- Holds four optical sensors on the skin under the wrist, over the tendons. The wearer opens it with one hand.
- Datum: the stud on the cuff's little-finger ear; y toward the thumb, z up. That ear's underside is level.
- Stud: neck 3.5 mm in diameter and 4.2 mm long, head 6 mm.
- Thumb-side ear: underside at (72.5, 3.1), rising outward at 42°, with two holes 12.4 mm apart along the arm for 2.2 mm pan head screws.
- Sensors: 18 × 8 mm, long side along the arm, 2.8 mm thick at their edges and 3.8 mm where they touch the skin. Centres at the skin near (20.9, −12.4), (36.7, −17.4), (53.5, −11.9) and (61.3, −4.9), tilted −42°, 0°, 42° and 42°.
- Four leads of 0.8 mm run to the thumb-side ear.
- Wrists vary: about 15 mm of adjustment.
- Only a snug pull; sweat and wiping.
- 120 a year.

It must bend open over a stud every day and lie on sweaty skin, so I press it in EPDM, already in its curved shape. That way the sensors face the tendons before the band is pulled tight. The EPDM must be a peroxide-cured grade for skin contact, as sulphur-cured rubber can hold accelerators that give a rash.

The band is 23 mm wide, for the 18 mm boards, and 4 mm thick, to suit the stud's neck. Pockets 2.2 mm deep leave each sensor's edges 0.6 mm proud, so it meets the skin before the rubber does. A groove 4.4 mm wide takes the four leads side by side beneath the sensors. It is 3.1 mm deep and leaves a floor of 0.9 mm.

On the thumb's side two screws hold the band for good. Their heads sink 1.4 mm into 4.8 mm recesses, with 2.6 mm of rubber under them. On the other side three 3.7 mm holes, about 8 mm apart, button over the 6 mm head and give 16 mm of adjustment. On the loosest hole the tail runs 20 mm past the stud's centre. A wrist link crosses just above it there, with its outer face 9.6 mm from that centre, so 10.4 mm stands clear for finger and thumb. A tail of 4.5 mm would end only 1.5 mm past the head, and one of 14.5 mm only 4.9 mm past the link: too little for one hand to grip and pull. On the tightest hole 36 mm stands past the stud's centre; once the fit is settled, up to 16 mm of that can be cut off with scissors.

CAD program (FreeCAD, mm):

```python
"""Sensor band. Holds the optical sensors against the tendons under the wrist: screwed to one ear of the cuff, buttoned on the other. Their leads are potted in a groove beneath them.

Drawn where it sits on the arm, x toward the fingertips: the stud, the brief's datum, meets its ear's underside at (-35.5, -26.9, 23)."""

import math
import FreeCAD as App
import Part
from FreeCAD import Vector


BAND_SLOPE = 42
# Near and far: place of the holes (y, z), slope, the foot's run from and to, the band's tail. The near tail reaches 10.4 past the wrist link above it, for finger and thumb
FEET = (((-26.9, 23), 0, (-3.4, 3.4), 20), ((45.6, 26.1), BAND_SLOPE, (-3.2, 2.7), 4.2))
FOOT_SCREWS = (-41.7, -29.3)
BAND_X, BAND_T, BAND_KNEE, BAND_BENDS = (-47, -24), 4, 4, (5, 12, 12)                  # the knee lies so far from the stud
BAND_SEAT, LEAD_GROOVE = 2.6, (4.4, 3.1)
SENSOR_BOARD = (18, 8, 0.8)
SENSOR_POCKET = 2.2
SENSOR_RUNS = ((1, 17.6), (2, 7), (3, 5), (3, 15.5))
STUD_HOLE = 3.7
BAND_HOLES = (2.2, 10.2)


def place(x, y, z=0, tilt=0):
    """A place, tilted about x."""
    return App.Placement(Vector(x, y, z), App.Rotation(Vector(1, 0, 0), tilt))


def rod(d, z0, z1, at):
    return Part.makeCylinder(d / 2, z1 - z0, Vector(0, 0, z0)).transformed(at.toMatrix())


def pocket(width, height, radius, depth, at):
    """A block upward from the middle of its floor, its upright edges rounded."""
    block = Part.makeBox(width, height, depth, Vector(-width / 2, -height / 2, 0))
    upright = [e for e in block.Edges if e.BoundBox.ZLength > depth / 2]
    return block.makeFillet(radius, upright).transformed(at.toMatrix())


def foot(side):
    """The underside of a foot of the inner cuff, at its holes: y runs down the slope toward the middle, z is inward."""
    holes, slope, _, _ = FEET[side > 0]
    return place(0, *holes, side * slope) * App.Placement(Vector(), App.Rotation(Vector(0, 0, 1), 90 + side * 90))


BAND_SCREWS = [foot(1) * place(-x, 0) for x in FOOT_SCREWS]
BAND_STUD = foot(-1) * place(sum(BAND_X) / 2, 0)


def runs(path, radius):
    """A strap's straight runs along corners (y, z): each one's place (y along it, z inward), its length and the bend after it."""
    headings = [math.degrees(math.atan2(b[1] - a[1], b[0] - a[0])) for a, b in zip(path, path[1:])]
    turns = [(b - a + 180) % 360 - 180 for a, b in zip(headings, headings[1:])]
    backs = [0, *[r * math.tan(math.radians(abs(t)) / 2) for r, t in zip(radius, turns)], 0]
    return [(place(0, *path[k], h) * place(0, backs[k]), math.dist(path[k], path[k + 1]) - backs[k] - backs[k + 1], (*turns, 0)[k], (*radius, 0)[k]) for k, h in enumerate(headings)]


def strap(pieces, xs, zs, ends=(0, 0)):
    """A strap along its runs, drawn from the side and extruded along x. ends: shifts of the first run's start and the last run's end."""
    last = len(pieces) - 1
    faces = []
    for z in zs:
        edges = []
        for k, (at, length, turn, r) in enumerate(pieces):
            y0 = ends[0] if k == 0 else 0
            y1 = length + (ends[1] if k == last else 0)
            edges.append(Part.LineSegment(at.multVec(Vector(xs[0], y0, z)), at.multVec(Vector(xs[0], y1, z))).toShape())
            if k < last:
                r = math.copysign(r, turn)
                centre = at * place(xs[0], length, r)
                arc = [(centre * place(0, 0, 0, a)).multVec(Vector(0, 0, z - r)) for a in (0, turn / 2, turn)]
                edges.append(Part.Arc(*arc).toShape())
        faces.append(edges)
    start, end = [Part.LineSegment(*[at.multVec(Vector(xs[0], y, z)) for z in zs]).toShape()
                  for at, y in ((pieces[0][0], ends[0]), (pieces[-1][0], pieces[-1][1] + ends[1]))]
    side = Part.Face(Part.Wire([*faces[0], end, *reversed(faces[1]), start]))
    return side.extrude(Vector(xs[1] - xs[0], 0, 0))


def band_path():
    """From the tail over the knee, down to the lowest run, and up to the far foot."""
    tail, knee, end = [(foot(side) * place(0, along_foot, -BAND_T / 2)).Base for side, along_foot in ((-1, -FEET[0][3]), (-1, BAND_KNEE), (1, -FEET[1][3]))]
    lowest = lambda p, side: (p.y - side * (p.z - BAND_T / 2) / math.tan(math.radians(BAND_SLOPE)), BAND_T / 2)
    return (tail.y, tail.z), (knee.y, knee.z), lowest(knee, -1), lowest(end, 1), (end.y, end.z)


BAND_PATH = band_path()
BAND_RUNS = runs(BAND_PATH, BAND_BENDS)
SENSORS = [BAND_RUNS[run][0] * place(sum(BAND_X) / 2, s, BAND_T / 2 - SENSOR_POCKET) for run, s in SENSOR_RUNS]

middle, (w, deep) = sum(BAND_X) / 2, LEAD_GROOVE
part = strap(BAND_RUNS, BAND_X, (-BAND_T / 2, BAND_T / 2))
part = part.cut([pocket(*SENSOR_BOARD[:2], 2, 4, at) for at in SENSORS])
part = part.cut(strap(BAND_RUNS[1:], (middle - w / 2, middle + w / 2), (BAND_T / 2 - deep, 3), (SENSOR_RUNS[0][1] - 2, -3)))
for at in BAND_SCREWS:
    part = part.cut(rod(2.4, -5, 1, at)).cut(rod(4.8, -5, -BAND_SEAT, at))
for at in (BAND_STUD, *[BAND_RUNS[1][0] * place(middle, s) for s in BAND_HOLES]):
    part = part.cut(rod(STUD_HOLE, -5, 3, at))

result = part.removeSplitter()
Part.show(result)
```
